Lower hinge pin of a freezer door; it also carries the door's closing spring and cams. Heights are from the top of the hinge plate.
- Hinge plate: 5 mm steel with a 10 mm hole. The pin is to be fixed there for good.
- Door bush: 10 mm bore, from 0 to 7 mm. The door turns 115 degrees on it.
- Closing spring: 15 mm inside diameter, above the bush, pushing up with as much as 283 N.
- Upper cam: 10.2 mm bore, from 94 to 107 mm. It must neither turn nor rise, and is held by a 4 mm roll pin across its middle, at 100.5 mm. Seen from above, the roll pin lies 35 degrees from the cabinet's front, with its left end to the rear; this sets where the door begins to close itself.
- The door's bore is closed at 114 mm.
- Someone hauling on the open door's handle with 150 N, 680 mm from the pin, works against a door stop only 19 mm from it. That puts 5.4 kN sideways on the bush, centred 4 mm up.
- Room air, occasional wet cleaning. Quantity: 3,000 a year.

Sideways load at the bush decides the strength: 5.4 kN x 4 mm = 22 N m on a 97 mm³ section gives 223 MPa. S355 carries that and also welds well, so the pin can be welded into the hinge plate.

It is turned from bar and ground to 9.95 mm, which leaves 0.05 mm in the bush. Plating follows once it is welded in, and takes about 0.02 mm of that.

The pin is 118 mm long. Nine millimetres go below the plate's top face, so 4 mm stand out underneath for a fillet weld. The upper end reaches 109 mm, 2 mm past the cam and 5 mm short of the closed bore.

A 4 mm cross hole at 100.5 mm takes the roll pin. The pin is turned until this hole lies at the cam's 35 degrees, and only then welded. The spring's 283 N on the 39 mm² left there is only about 7 MPa. Both ends have 1 mm chamfers, so bush, spring and cams slip on easily.

The part in FreeCAD (millimetres):

```python
"""Lower pin."""

import math

import FreeCAD as App
import Part
from FreeCAD import Vector

Z = Vector(0, 0, 1)
DOOR_LOW = 173
LOWER_T = 5
SHOE_T = 6
HINGE_Z = DOOR_LOW - SHOE_T - 1
PIN_D = 10
PIN_PLAY = 0.05
PIN_H = 109
PIN_TAIL = LOWER_T + 4
COIL_L = 62
CAM_H = 13
CAM_LEAD = 40
CAM_RAMP = 99
CLOSES = 90
CAM_Z, LOBE_H, CAM_LIFT = DOOR_LOW + COIL_L + CAM_H, CAM_LEAD * CAM_RAMP / 360, CAM_LEAD * CLOSES / 360
KEY_ANGLE = 55
CROSS_ANGLE = math.radians(KEY_ANGLE + CLOSES)
CROSS = Vector(math.cos(CROSS_ANGLE), math.sin(CROSS_ANGLE), 0)
CROSS_D, CROSS_Z = 4, CAM_Z + 2 * LOBE_H - CAM_LIFT + CAM_H / 2


def hole(at, axis, d, reach=8):
    return Part.makeCylinder(d / 2, 2 * reach, at - axis * reach, axis)


pin = Part.makeCylinder((PIN_D - PIN_PLAY) / 2, PIN_TAIL + PIN_H, Z * -PIN_TAIL, Z)
pin = pin.makeChamfer(1, [e for e in pin.Edges if isinstance(e.Curve, Part.Circle)])
pin = pin.cut(hole(Z * (CROSS_Z - HINGE_Z), CROSS, CROSS_D))

result = pin
Part.show(result)
```
